- Cover of a lathe's speed control, at 120 V mains. The operator sets speed and power on its top. Chips and oil around it; flame-retardant. 200 a year.
- Datum: centre of the rim, where it meets a flat floor plate; z up.
- Floor: four 4.2 mm tapping screws from below at (±20, ±38).
- Circuit board: 82 x 64 mm, top face at z = 6.1. Two heat sinks on it reach z = 24.6, within x = -2.5 to 27.5 and y = 19.6 to 31.2; a plug at (18, -27) reaches z = 28.1.
- Two 6.8 mm cords enter through the floor at (50.8, ±26), beside the board, and turn inward above it.
- Potentiometer: body 24 mm across and 10 deep, M8 bush 7 long, with a locating tab 11.5 mm from its axis.
- Toggle switch: body 29 x 19 x 20 plus 8 mm terminals, 12 mm bush 8 long.
- A 10-32 screw at (-53.5, 2.85) holds the box down on the machine.
- A label, 51 x 61 mm, goes on top.

The potentiometer sets the height. With its pad it hangs 11.6 mm below the ceiling, partly over a heat sink. With 42 mm outside and a 2 mm top, it ends at z = 28.4, 3.8 mm above the heat sink. The switch's body and terminals hang 28 mm below the ceiling, and the terminals end 5.9 mm above the board.

In plan the box is 95 x 87 mm, to pass round the board. The cords would widen all of it, so they rise in two rounded channels of their own, 16 mm wide, on the right.

I mould it in flame-retardant ABS, which insulates and includes the bosses. Walls are 2 mm. The sides have 3 degrees of draft and everything opens at the rim.

Four bosses run from the ceiling to the rim and merge with the walls. A tab 2.5 mm thick on the left takes the hold-down screw, and two gussets, reaching up to z = 22.7 on the wall, stiffen it. Under the top, a 1.6 mm pad seats the potentiometer, and two ribs hold its tab so that the body can't turn with the knob. The label lies in a 0.3 mm recess.

The model, in CadQuery:

```python
"""Control housing."""

import math
import cadquery as cq

INCH = 25.4
RIGHT = (1, 0, 0)
CLEAR_10 = 5.2  # clearance for a number 10 screw
CASE_Y = 230
CASE_L = 3 * INCH
MOTOR_FACE = 105
WALL = 2
DRAFT = 1
GUARD_DEEP = (MOTOR_FACE - CASE_L - 0.5) / 2
GUARD_Y = CASE_Y + MOTOR_FACE - GUARD_DEEP
GUARD_NOSE = 17.5
TAB_X = 24
BOX_X = 77.5
BOX_Y = 318
BOX_W, BOX_L, BOX_H, BOX_DRAFT, BOX_R = 95, 87, 42, 3, 3.5
CHANNELS, CHANNEL_X, CHANNEL_W, CHANNEL_H = (-26, 26), 52, 16, 37.5
TAB_END, TAB_L, TAB_T, GUSSET_H = GUARD_NOSE - 1 - BOX_X, 38, 2.5, 24
TAB_SCREW = (TAB_X - BOX_X, GUARD_Y - BOX_Y)
BOX_SCREWS, BOX_BOSS, BOX_PILOT = [(x, y) for x in (-20, 20) for y in (-38, 38)], 8.4, 3.5
PIP_R, PIP_OUT = 2.5, 0.8
KNOB_AT, SWITCH_AT, LABEL = (-6, 13), (-6, -16), (51, 61, 0.3)
POT_BUSH, POT_TAB, POT_PAD, POT_PAD_H, SWITCH_BUSH = 8, 11.5, 13, 1.6, 12


def sink(at, z, d, depth):
    """A cutter for a flat-bottomed hole, down from height z."""
    return cq.Workplane("XY", origin=(*at, z)).circle(d / 2).extrude(-depth)


def outline(points, plane):
    return cq.Workplane(plane).polyline(points).close().val()


SLOPE = math.tan(math.radians(DRAFT))


def box_block(inset, height):
    box = cq.Sketch().rect(BOX_W - 2 * inset, BOX_L - 2 * inset).vertices().fillet(BOX_R - inset / 2)
    return cq.Workplane("XY").placeSketch(box).extrude(height, taper=BOX_DRAFT)


def channel_blocks(inset, height):
    width = CHANNEL_W - 2 * inset
    return (
        cq.Workplane("XY")
        .pushPoints([(CHANNEL_X - CHANNEL_W / 2, y) for y in CHANNELS])
        .slot2D(CHANNEL_W + width, width)
        .extrude(height, taper=DRAFT)
    )


def tab_block():
    tab = cq.Sketch().rect(BOX_W / 4, TAB_L).vertices().fillet(1)
    return (
        cq.Workplane("XY", origin=(TAB_END + BOX_W / 8, 0, 0))
        .placeSketch(tab)
        .extrude(TAB_T, taper=DRAFT)
    )


def housing_body():
    """The control housing's outside, from its rim up."""
    body = box_block(0, BOX_H).faces(">Z").edges().fillet(1)
    # the cords rise in these
    channels = channel_blocks(0, CHANNEL_H).faces(">Z").edges().fillet(2.5)
    body = body.union(channels).union(tab_block())
    foot = [(TAB_END + 2, TAB_T), (2 - BOX_W / 2, TAB_T), (2 - BOX_W / 2, GUSSET_H)]
    for y in (2 - TAB_L / 2, TAB_L / 2 - 2):
        gusset = cq.Solid.makeLoft(
            [
                outline(foot, cq.Plane((0, y + side * 0.9, 0), RIGHT, (0, -1, side * -SLOPE)))
                for side in (-1, 1)
            ]
        )
        body = body.union(cq.Workplane(obj=gusset))
    # a pip on the rim at each front screw
    pips = (
        cq.Workplane("XY")
        .pushPoints([(x, PIP_R - PIP_OUT - BOX_L / 2) for x, y in BOX_SCREWS if y < 0])
        .sphere(PIP_R, angle1=0)
    )
    # seat of the label
    label = cq.Workplane("XY", origin=(0, 0, BOX_H)).rect(*LABEL[:2]).extrude(-LABEL[2])
    return body.union(pips).cut(label)


room = BOX_H - WALL
housing = (
    housing_body()
    .cut(box_block(WALL, room))
    .cut(channel_blocks(WALL, CHANNEL_H - WALL))
)

# screw bosses
boss_d = BOX_BOSS + room * SLOPE
bosses = (
    cq.Workplane("XY", origin=(0, 0, room))
    .pushPoints([(x, y + math.copysign(BOX_BOSS / 2, y)) for x, y in BOX_SCREWS])
    .slot2D(BOX_BOSS + boss_d, boss_d, 90)
    .extrude(-room, taper=DRAFT / 2)
    .intersect(box_block(WALL / 2, room))
)
housing = housing.union(bosses)

pilot = cq.Solid.makeCone(BOX_PILOT / 2, (BOX_PILOT - room * SLOPE) / 2, room - 2)
for x, y in BOX_SCREWS:
    housing = housing.cut(cq.Workplane(obj=pilot.translate(cq.Vector(x, y, 0))))

# the potentiometer's seat, and two ribs beside its tab
seat = cq.Workplane("XY", origin=(*KNOB_AT, room)).circle(POT_PAD / 2).extrude(-POT_PAD_H)
ribs = (
    cq.Workplane("XY", origin=(*KNOB_AT, room))
    .pushPoints([(-1.8, POT_TAB), (1.8, POT_TAB)])
    .rect(1.2, 5)
    .extrude(-POT_PAD_H)
)
housing = housing.union(seat).union(ribs)

for at, d in ((KNOB_AT, POT_BUSH + 0.3), (SWITCH_AT, SWITCH_BUSH + 0.2)):
    housing = housing.cut(sink(at, BOX_H, d, WALL + POT_PAD_H))
housing = housing.cut(sink(TAB_SCREW, TAB_T, CLEAR_10, TAB_T))

result = housing
```
